When a spraying drone is folded for the truck, two of its arms lie along each side and must not swing. This rest bolts to the outer face of a frame rail with two M4 bolts, 15 mm each way along the rail from the datum at the face's mid-height. Both arms are 38 mm tubes, anodised, and run 3° off the rail's direction. One crosses level, 38 mm out and 54 mm up; the other 40 mm out and 84 mm down, dipping 4° along its length. They swing in from outside, pushed by hand, and must come out with a firm pull. The hinges carry their weight, so the rest only holds them sideways against jolts. A hose ring on the upper arm, 23 mm forward of the datum, must stay clear. A 6 mm hose runs along each arm, its centre 26 mm from the tube's axis: under the lower tube, and under the upper one but turned 20° outward at that ring. It sees sun, rain and spray, and 20,000 are needed a year.

A clip that opens for a 38 mm tube thousands of times, and doesn't scratch it, wants an elastic material: TPU, injection moulded in one piece. It must be a polyether grade, since polyester TPU breaks down in lasting wet, and coloured with carbon black against the sun.

Each jaw is a ring 7 mm thick with its mouth facing outward. The mouth narrows from 38 mm at the ring's outside to 33 mm at its lips, so it guides the arm in. Its lips stand 2.6 mm inside the tube on each side, and that overlap holds the arm. The same softness takes up the tubes' angles of 3° and 4°, so both bores can be straight.

The jaws reach 26 mm from the tube's axis, and the hoses lie 23 to 29 mm from it. The lower jaw pushes its hose 3 mm down, which the hose's long free span allows. Turned only 20° outward, the upper hose has the rest's body in its way: each fold would force it about 7 mm outward, only 16 mm from its ring. So the arm's designer is asked to turn that ring until its eye stands 60° outward from the tube's underside. The hose then passes in front of the mouth, about 4 mm clear of the lip.

Between the jaws the body is 14 mm wide with a 3 mm rim round a 3 mm web, which keeps it thin enough to cool evenly. The jaws are over twice as thick and cool last, so each needs a gate of its own to keep it from sinking. The foot is 4 mm thick. Soft material would creep under a bolt head, so its two holes are 6.1 mm and take metal spacers that carry the clamping force. An M4 button head is 7.6 mm wide and overlaps the hole's edge by only 0.75 mm, so with the head alone a firm pull on an arm could draw the soft foot over it. Each head therefore gets a washer 12 mm wide and 1 mm thick, which overlaps the edge by 3 mm. Draft thins the foot to 3.7 mm at the holes, so it would sit loose on spacers that stand 4 mm out of the rail. Their designer is asked to make them 0.5 mm shorter, to stand 3.5 mm out, so that the washers nip the foot by 0.2 mm.

The part in build123d (millimetres):

```python
"""Arm rest. The origin is the datum on the rail's face: x points outward, y up and z along the rail. The sizes of rail, beams and pins are in the drone's own axes, with z up."""

import math
from collections import namedtuple
from build123d import *

SIDE_PIVOT = (200, 215)                 # fold pins of the four side arms
SIDE_SWEEP = 19
SIDE_FOLD = 106
RAIL_X = 162
RAIL_Z = 529
RAIL_W = 20
RAIL_H = 50
RAIL_TOP, RAIL_BOTTOM = RAIL_Z + RAIL_H / 2, RAIL_Z - RAIL_H / 2
Beam = namedtuple("Beam", "turn z up down pitch side_z end_y end_z board_y")
FRONT = Beam(180, RAIL_TOP + 29, 29, 48, 0, 0, 375, -26, 205)
REAR = Beam(0, RAIL_BOTTOM - 38, 38, 38, 4, -5, 382, 6.5, 246)
TUBE_D = 38
REST_Y, REST_W, REST_SCREW_Y, REST_FOOT = -20, 14, 15, 4
REST_JAW, REST_MOUTH = 7, (27, 44, 28)  # the cut for the mouth: width at the tube's axis and at its outer end, beyond the ring; depth. Each lip is 2.6 inside the tube
REST_PLAN = [(0, -24), (6, -44), (18, -78), (44, -66), (52, -34), (74, -2), (74, 16), (44, 35), (17, 48), (0, 24)]
SPACER_HOLE = 6.1                       # for spacers that stand 3.5 out of the rail; a washer 12 x 1 on each nips the foot
X = Vector(1, 0, 0)
Z = Vector(0, 0, 1)
CUT = Mode.SUBTRACT
PITCH = {3: 0.5, 4: 0.7, 5: 0.8, 6: 1}
Bore = namedtuple("Bore", "at along d depth tap ream", defaults=(0, False))  # tap: depth of the thread


def tan(angle):
    return math.tan(math.radians(angle))


def both_sides(half):
    return [*half, *((-x, y) for x, y in reversed(half))]


def oblong(w, h, x=0, y=0):
    return [(x - w / 2, y - h / 2), (x + w / 2, y - h / 2), (x + w / 2, y + h / 2), (x - w / 2, y + h / 2)]


def spot(place, *point):
    return (place * Pos(*point)).position


def heading(place, way):
    return spot(place, way) - place.position


def outline(points, r=0, plane=Plane.XY, inset=0):
    """A polygon with round corners, set in all round."""
    with BuildSketch(plane) as sketch:
        Polygon(*points, align=None)
        if r:
            fillet(sketch.vertices(), r)
        if inset:
            offset(amount=-inset, kind=Kind.INTERSECTION)
    return sketch.sketch


def prism(points, z0, z1, r=0, draft=0, inset=0, plane=Plane.XY, mode=Mode.ADD):
    """An outline raised from z0 to z1; with draft it narrows toward z1."""
    first = outline(points, r, plane.offset(z0), inset)
    if draft:
        loft([first, outline(points, r, plane.offset(z1), inset + abs(z1 - z0) * tan(draft))], ruled=True, mode=mode)
    else:
        extrude(first, z1 - z0, dir=plane.z_dir, mode=mode)


def post(at, d, length, way=Z, draft=0, mode=Mode.ADD):
    """A round boss or hole, or a list of them, that starts at d and narrows by its draft."""
    foot = (Align.CENTER, Align.CENTER, Align.MIN)
    with Locations(*(Plane(origin=p, z_dir=way) for p in (at if isinstance(at, list) else [at]))):
        if draft:
            Cone(d / 2, d / 2 - length * tan(draft), length, align=foot, mode=mode)
        else:
            Cylinder(d / 2, length, align=foot, mode=mode)


def turned(profile, mode=Mode.ADD):
    revolve(outline(profile, plane=Plane.XZ), Axis.Z, mode=mode)


def drill(bores):
    """Drilled holes with their points; a thread is plain at its major diameter."""
    cutters = []
    for bore in bores:
        core = bore.d - PITCH[bore.d] if bore.tap else bore.d
        with BuildPart() as cutter:
            turned([(0, 0), (bore.d / 2, 0), *([(bore.d / 2, bore.tap), (core / 2, bore.tap)] if bore.tap else []), (core / 2, bore.depth), (0, bore.depth + 0.3 * core)])
        cutters.append(Plane(origin=bore.at, z_dir=bore.along) * cutter.part)
    if cutters:
        add(cutters, mode=CUT)


def beam_place(beam):
    return Pos(0, 0, beam.z) * Rot(0, 0, beam.turn)


def arm_frame(beam, side):
    """x runs out along the arm from its pin, z is up. side: 1 or -1 for a side arm, 0 for the end arm."""
    at = (side * SIDE_PIVOT[0], SIDE_PIVOT[1], beam.side_z) if side else (0, beam.end_y, beam.end_z)
    return Pos(at) * Rot(beam.pitch, 0, 0) * Rot(0, 0, 90 - side * (90 - SIDE_SWEEP))


def fold_frame(beam, side):
    """z is the pin, and the arm folds toward y."""
    return arm_frame(beam, side) * Rot({1: 180, 0: -90, -1: 0}[side], 0, 0)


def rest_clips():
    """Where the two folded arms of one side cross the arm rest, from the middle of the rail's outer face."""
    centres = []
    for beam, side in ((FRONT, -1), (REAR, 1)):
        folded = beam_place(beam) * fold_frame(beam, side) * Rot(0, 0, SIDE_FOLD)
        at = spot(folded, (REST_Y - folded.position.Y) / heading(folded, X).Y, 0)
        centres.append((at.X - RAIL_X - RAIL_W / 2, at.Z - RAIL_Z))
    return centres


REST_BORES = [Bore((REST_FOOT, 0, k * REST_SCREW_Y), -X, SPACER_HOLE, REST_FOOT + 1) for k in (1, -1)]

with BuildPart() as rest:
    prism(REST_PLAN, 0, REST_W / 2, 5, 1)
    prism(REST_PLAN, REST_W / 2, 1.5, 5, 2, 3, mode=CUT)
    for x, y in rest_clips():
        post((x, y, 0), TUBE_D + 2 * REST_JAW, REST_W / 2, draft=1)
        post((x, y, 0), TUBE_D, REST_W / 2, draft=-1, mode=CUT)
        prism([(x + out, y + up) for up, out in both_sides([(REST_MOUTH[0] / 2, 0), (REST_MOUTH[1] / 2, REST_MOUTH[2])])], 0, REST_W, draft=-1, mode=CUT)
    prism(oblong(REST_FOOT, 20, REST_FOOT / 2), 0, REST_SCREW_Y + 7, draft=0.5)
    mirror(about=Plane.XY)
    drill(REST_BORES)

result = rest.part
```
